Design the tool that pulls a tire's bead over the edge of a wheel. It stands upright on a mast of 50 x 50 mm steel tube and is fixed there for good. A robot leans the wheel 30 degrees and lowers it onto the tool, so that the tip goes 54 mm deep between the rim's flange, 548 mm across, and the loosened bead. The robot then rights the wheel to 12 degrees, and the tool must catch the bead and draw it out, with 1,500 N sideways at the tip. The rim must stay at least 80 mm clear of the mast while this happens. Rubber slides over it at every wheel, so edges that cut are not allowed. Quantity: 12 a year.

The shape changes all the way up, from a square foot to a thin blade with a barb, and the blade's long edges are rounded. A steel casting gives that in one piece, and it can be welded to the mast.

The foot is 50 x 50 mm to match the tube, and only its underside is milled. The tool is 152 mm high, which leaves about 95 mm between rim and mast when the tip is 54 mm in, as the leaning rim's lowest edge is then 57 mm below the tip. The back is nearly straight, so it slides along the flange. On the other side the barb steps out by 10 mm, between 132 and 136 mm up, and holds the bead.

The blade thickens toward the foot as the bending grows. At 95 mm up it is 32 mm wide and 14 to 16 mm thick; 1,500 N at the very tip, 57 mm higher, gives about 80 MPa there. The mould parts along the middle plane, and the blade narrows away from it on both sides. The rims of the tip and the barb still have to be ground smooth.

CAD program (CadQuery, mm):

```python
"""Hook."""

import cadquery as cq

HOOK_ROWS = [(0, 0, 25, 25), (10, 1, 24, 23), (45, 8, 20, 15), (95, 14, 16, 8), (132, 16, 13, 6), (136, 11, 13, 11), (142, 12, 13, 10), (152, 17, 11, 5)]


def section(z, y, w, t):
    corners = [(0, y - t), (w, y - t + 1), (w, y + t - 1), (0, y + t), (-w, y + t - 1), (-w, y - t + 1)]
    sketch = cq.Sketch().polygon([*corners, corners[0]]).vertices("<X or >X").fillet(t / 2).reset()
    return sketch.moved(cq.Location(cq.Vector(0, 0, z)))


def hook_body():
    """A blade that tapers to a barbed lip, parted on x = 0."""
    high = HOOK_ROWS[-1][0]
    blade = cq.Workplane("XY").placeSketch(*[section(*row) for row in HOOK_ROWS]).loft(ruled=True)
    draft = (
        cq.Workplane("XZ")
        .polyline([(-30, -1), (30, -1), (30, high - 1), (0, high), (-30, high - 1)])
        .close()
        .extrude(40, both=True)
    )
    return blade.intersect(draft)


result = hook_body()
```
